- Turns a strain-wave reducer's cam from a belt pulley, in a robot's shoulder.
- 1,500 a year.
- Datum: the reducer's end face; plus is outward, toward the pulley.
- Main bearing: 12 x 28 x 8, from +1 to +9, in a cap with a 29 bore inside it.
- Nose bearing: 6 x 15 x 5, from −38 to −33; it must not take thrust.
- Cam: 8 mm bore, from −17 to −5, with four M3 clearance holes on a 19 circle. It may have no play in turning.
- Pulley: 10 mm bore, 15.5 long with its hub, hub end at +10.5, set screw in the hub; belt middle at +21, belt radius 21.
- Torque 3.2 N m at peak, both ways; up to 6,000 rpm.

Play between cam and shaft would appear as lost motion at every reversal, so a key or flat will not do here. The cam is piloted on 7.98 mm and clamped by four screws to a 25 mm flange on the shaft. Friction has to hold 3.2 N m, which needs only 3.2 / (4 × 0.15 × 0.0095) = 560 N per M3 screw.

I turn the shaft from C45 bar, 63.7 mm long. The flange is 5.5 mm thick and tapped through. A 15.5 mm collar beyond it touches only the main bearing's inner ring.

The main journal is 12.01 mm for a light press. The nose is 5.99 mm, slides in its bearing, and has 0.3 mm of end float, so heat cannot load the two bearings against each other.

The pulley sits on 9.98 mm with a flat for its set screw. Belt pull of 3.2 / 0.021 = 150 N bends that step to less than 20 MPa, even beside the flat.

The part in build123d (millimetres):

```python
"""Shoulder input shaft."""

import math
from collections import namedtuple
from functools import partial
from build123d import *

STOCK = 1
LEAD_IN = 0.5
PLAY = 0.04
SLIP = 0.01
PITCH = {2: 0.4, 2.5: 0.45, 3: 0.5, 4: 0.7, 5: 0.8, 6: 1, 8: 1.25}
FLAT = 0.5  # depth of the flats on all shafts
Cord = namedtuple("Cord", "d width depth at")
THICK_CORD = Cord(1.5, 2, 1.2, 2)
Reducer = namedtuple("Reducer", "outer ring length inner bore outer_circle inner_circle screws thread cam sunk cord seal")
SIZE_25 = Reducer(110, 22, 34, 85, 66, 102, 77, 12, 4, 12, 5, THICK_CORD, 87)
Frame = namedtuple("Frame", "square corner flange pilot circle thread angles shaft cap cap_length")
FRAME_60 = Frame(60, 80, 7, 50, 70, 5, (45, 135, 225, 315), 14, 48, 22)
FRAME_40 = Frame(40, 54, 5, 30, 46, 4, (45, 225), 8, 34, 16)
Motor = namedtuple("Motor", "name frame length shaft_length brake")
WAIST_MOTOR = Motor("Waist", FRAME_60, 90, 19, False)
SHOULDER_MOTOR = Motor("Shoulder", FRAME_60, 112, 21, True)
ELBOW_MOTOR = Motor("Elbow", FRAME_40, 104, 21, True)
ROLL_MOTOR = Motor("Roll", FRAME_40, 56, 12, False)  # J6
PITCH_MOTOR = Motor("Pitch", FRAME_40, 78, 12, True)  # J4 and J5
Pulley = namedtuple("Pulley", "name teeth bore width hub thread neck", defaults=(None,))  # hub and neck: diameter, length
WAIST_PULLEY, ROLL_PULLEY = Pulley("Waist", 68, 35, 10, (50, 7), 4, (38.5, 5)), Pulley("Roll", 40, 20, 6, (30, 6), 3, (23.5, 3))
ARM_PULLEY, ELBOW_PULLEY = Pulley("Arm", 44, 10, 10, (22, 5.5), 4), Pulley("Elbow", 28, 10, 10, (22, 5.5), 4)
WRIST_PULLEY = Pulley("Wrist", 20, 5, 5, (13, 3.5), 2.5)
Belt = namedtuple("Belt", "motor teeth driven length width middle")
BELTS = {"J1": Belt(WAIST_MOTOR, 44, WAIST_PULLEY, 312, 9, 11.5), "J2": Belt(SHOULDER_MOTOR, 44, ARM_PULLEY, 369, 9, 15),
         "J3": Belt(ELBOW_MOTOR, 32, ELBOW_PULLEY, 402, 9, 15), "J4": Belt(PITCH_MOTOR, 32, ROLL_PULLEY, 213, 4, 9.5),
         "J5": Belt(PITCH_MOTOR, 28, WRIST_PULLEY, 336, 4, 8.5), "J6": Belt(ROLL_MOTOR, 24, WRIST_PULLEY, 246, 4, 8.5)}
Bearing = namedtuple("Bearing", "name bore outer width")
B6001 = Bearing("6001", 12, 28, 8)
B696 = Bearing("696", 6, 15, 5)
MR126 = Bearing("MR126", 6, 12, 4)
END_FLOAT = 0.3
Fork = namedtuple("Fork", "hub face cheek floor seat rim wall")
ARM_FORK = Fork(56, 57, 58, 62.4, 63, 72, 4)
Cap = namedtuple("Cap", "reducer bearing nose fork flange flange_d")
SHOULDER_CAP = Cap(SIZE_25, B6001, B696, ARM_FORK, 4, 86)
JOURNAL_FIT = {B6001: 0.01, B696: 0.008, MR126: 0.005}  # m5
CAP_LIP, NOSE_PROUD = 1, 1  # the cap's shoulder; how far the nose bearing stands out of its seat
CAM_SEATS = {B6001: (8, 15.5), B696: (6, 8.5)}  # bore of the wave generator; the collar that meets the bearing's inner ring
CamFlange = namedtuple("CamFlange", "d circle thread")  # four screws clamp the wave generator to it, so that it turns without backlash
CAM_FLANGES = {B6001: CamFlange(25, 19, 3), B696: CamFlange(15, 11, 2)}
COLLAR_STEP = 0.5


def lean(height, degrees):
    return height * math.tan(math.radians(degrees))


def polar(radius, degrees):
    return radius * math.cos(math.radians(degrees)), radius * math.sin(math.radians(degrees))


def bolt_circle(diameter, holes):
    return [polar(diameter / 2, (k + 0.5) * 360 / holes) for k in range(holes)]


def spots(plane, points, height=0):
    """The plane, moved to each of the points on it."""
    return [Plane(plane.from_local_coords((x, y, height)), plane.x_dir, plane.z_dir) for x, y in points]


def facing(origin, out, along=None):
    return Plane(origin, along or ((0, 1, 0) if abs(out[0]) == 1 else (1, 0, 0)), out)


def hull(circles, grow=0):
    """Arcs and tangents anticlockwise round circles (x, y, radius); a negative radius is a hollow."""
    rounds = [(Vector(x, y), r + grow) for x, y, r in circles]
    pairs = list(zip(rounds, rounds[1:] + rounds[:1]))
    normals = [math.degrees(math.atan2((b - a).Y, (b - a).X) - math.acos((ra - rb) / (b - a).length)) for (a, ra), (b, rb) in pairs]
    edges = []
    for k, ((a, ra), (b, rb)) in enumerate(pairs):
        start, end = normals[k - 1], normals[k]
        turn = (end - start) % 360 if ra > 0 else -((start - end) % 360)
        edges.append(Edge.make_three_point_arc(*(a + polar(ra, start + turn * t) for t in (0, 0.5, 1))))
        edges.append(Edge.make_line(a + polar(ra, end), b + polar(rb, end)))
    return Wire(edges)


def cornered(corners, grow=0):
    """An anticlockwise polygon with rounded corners (x, y, radius)."""
    points, circles = [Vector(x, y) for x, y, _ in corners], []
    for k, point in enumerate(points):
        into, onward = (point - points[k - 1]).normalized(), (points[(k + 1) % len(points)] - point).normalized()
        bend = math.copysign(1, into.cross(onward).Z)
        radius = bend * max(corners[k][2] + bend * grow, 0.8)
        centre = point + (into + onward).cross(Vector(0, 0, 1)) * ((grow - radius) / (1 + into.dot(onward)))
        circles.append((centre.X, centre.Y, radius))
    return hull(circles)


def oblong(x0, x1, y0, y1, radius):
    return partial(cornered, [(x0, y0, radius), (x1, y0, radius), (x1, y1, radius), (x0, y1, radius)])


def slab(outline, low, high, grow=0, plane=Plane.XZ):
    return Solid.extrude(Face(outline(grow).moved(plane.offset(low).location)), plane.z_dir * (high - low))


def rod(plane, diameter, low, high, draft=0):
    """A round that has its diameter at high, and grows by the draft toward low."""
    if draft:
        return Solid.make_cone(diameter / 2 + lean(high - low, draft), diameter / 2, high - low, plane.offset(low))
    return Solid.make_cylinder(diameter / 2, high - low, plane.offset(low))


def remove(*solids):
    for solid in solids:
        add(solid, mode=Mode.SUBTRACT)


Cut = namedtuple("Cut", "kind plane d depth over size", defaults=(0, 0, None))


def field(plane, length, width, cutter, depth=0, over=STOCK):
    return [Cut("field", plane, cutter, depth, over, (length, width))]


def tapped(plane, points, thread, depth, over=0, pitch=None):
    return [Cut("tap", p, thread, depth, over, pitch or PITCH[thread]) for p in spots(plane, points)]


def pilot_hole(cut):
    """Diameter and full depth of the drilled hole."""
    if cut.kind == "tap":
        return round(cut.d - cut.size, 2), cut.depth + 2 * cut.size
    return (round(cut.d - 0.2, 1), cut.depth + 1) if cut.kind == "ream" else (cut.d, cut.depth)


def chips(cut):
    """What a feature takes away."""
    top, r = cut.over + 0.3, cut.d / 2
    if cut.kind in ("face", "field"):
        x, y = cut.size[0] / 2, cut.size[1] / 2
        return slab(oblong(-x, x, -y, y, r or 1), -cut.depth, top, plane=cut.plane)
    if cut.kind == "pocket":
        return rod(cut.plane, cut.d, -cut.depth, top)
    if cut.kind == "back":
        return rod(cut.plane, cut.d, -cut.depth, 0)
    if cut.kind == "spigot":
        half = [(r, top), (r + 8, top), (r + 8, -cut.depth), (r, -cut.depth)]
    elif cut.kind == "seat":
        half = [(0, top), (r + LEAD_IN, top), (r + LEAD_IN, 0), (r, -LEAD_IN), (r, -cut.depth), (0, -cut.depth)]
    else:
        d, deep = pilot_hole(cut)
        half = [(0, top), (r, top), (r, -cut.depth)] + [(d / 2, -cut.depth), (d / 2, -deep)] * (cut.kind != "drill") + [(0, -deep - lean(d / 2, 20))]
    section = Face(Wire.make_polygon([cut.plane.from_local_coords((x, 0, z)) for x, z in half]))
    return Solid.revolve(section, 360, Axis(cut.plane.origin, cut.plane.z_dir))


def machine(cuts):
    holes = [chips(cut) for cut in cuts if cut.kind in ("tap", "ream")]
    remove(*(chips(cut) for cut in cuts if cut.kind not in ("tap", "ream", "drill")))
    remove(*filter(None, ([chips(cut) for cut in cuts if cut.kind == "drill"], holes)))


Turned = namedtuple("Turned", "start outside inside edge mouths", defaults=((), 0.3, (0, 0)))  # steps (diameter, up to z); radii at the bore's ends


def stepped(start, steps, edge, inside=False):
    """Points (radius, z) along turned steps, every outer corner chamfered."""
    way, points = -1 if inside else 1, []
    for k, (diameter, end) in enumerate(steps):
        r, begin = diameter / 2, steps[k - 1][1] if k else start
        proud = [r and (not 0 <= n < len(steps) or way * (diameter - steps[n][0]) > 2 * edge) for n in (k - 1, k + 1)]
        points += [(r - way * edge, begin), (r, begin + edge)] if proud[0] else [(r, begin)]
        points += [(r, end - edge), (r - way * edge, end)] if proud[1] else [(r, end - 0.5 * (k + 1 < len(steps) and abs(diameter - steps[k + 1][0]) < 0.1))]
    return points


def half_section(shape):
    inside = stepped(shape.start, shape.inside, shape.edge, True) or [(0, shape.start), (0, shape.outside[-1][1])]
    if shape.mouths[0]:
        inside[:2] = [(inside[1][0], inside[0][1])]
    if shape.mouths[1]:
        inside[-2:] = [(inside[-2][0], inside[-1][1])]
    section = upright(stepped(shape.start, shape.outside, shape.edge) + inside[::-1])
    for (r, z), radius in zip((inside[0], inside[-1]), shape.mouths):
        if radius:
            section = section.fillet_2d(radius, section.vertices().sort_by_distance((r, 0, z))[:1])
    return section


def upright(points):
    """A sketch of points (radius, z), to be revolved about z."""
    return Face(Wire.make_polygon([(r, 0, z) for r, z in points]))


def level(z, way=1):
    return facing((0, 0, z), (0, 0, way))


def shaft_flat(diameter, start, end):
    return field(facing((diameter / 2 - FLAT, 0, (start + end) / 2), (1, 0, 0)), diameter + 10, end - start, 4, over=FLAT)


def cap_end(cap):
    return cap.fork.seat - cap.fork.face + cap.flange


def cap_bearing_at(cap):
    return cap_end(cap) - CAP_LIP - cap.bearing.width


def belt_middle(joint, cap):
    """From the reducer's face."""
    return cap.fork.seat - cap.fork.face + BELTS[joint].middle


def cam_bolts(cap):
    return bolt_circle(CAM_FLANGES[cap.bearing].circle, 4)


def input_shaft_shape(joint, cap):
    """Nose, the wave generator's pilot and its tapped flange, collar, journal and the pulley's seat"""
    (cam, collar), flange, reducer, pulley = CAM_SEATS[cap.bearing], CAM_FLANGES[cap.bearing], cap.reducer, BELTS[joint].driven
    nose, back = NOSE_PROUD - reducer.length + END_FLOAT, cap_bearing_at(cap) - COLLAR_STEP
    journal = belt_middle(joint, cap) - pulley.width / 2 - pulley.hub[1] * (pulley is not WRIST_PULLEY)
    end = journal + pulley.width + pulley.hub[1]
    steps = [(cap.nose.bore - SLIP, nose), (cam - PLAY / 2, -reducer.sunk), (flange.d, back),
             (collar, cap_bearing_at(cap)), (cap.bearing.bore + JOURNAL_FIT[cap.bearing], journal), (pulley.bore - PLAY / 2, end)]
    holes = tapped(level(-reducer.sunk, -1), cam_bolts(cap), flange.thread, back + reducer.sunk + 1)
    return Turned(nose - cap.nose.width, steps, edge=0.2), shaft_flat(pulley.bore, journal + 0.3, end + 1) + holes


def turning(shape, cuts):
    with BuildPart() as piece:
        revolve(half_section(shape), Axis.Z)
        machine(cuts)
    return piece.part


result = turning(*input_shaft_shape('J2', SHOULDER_CAP))
```
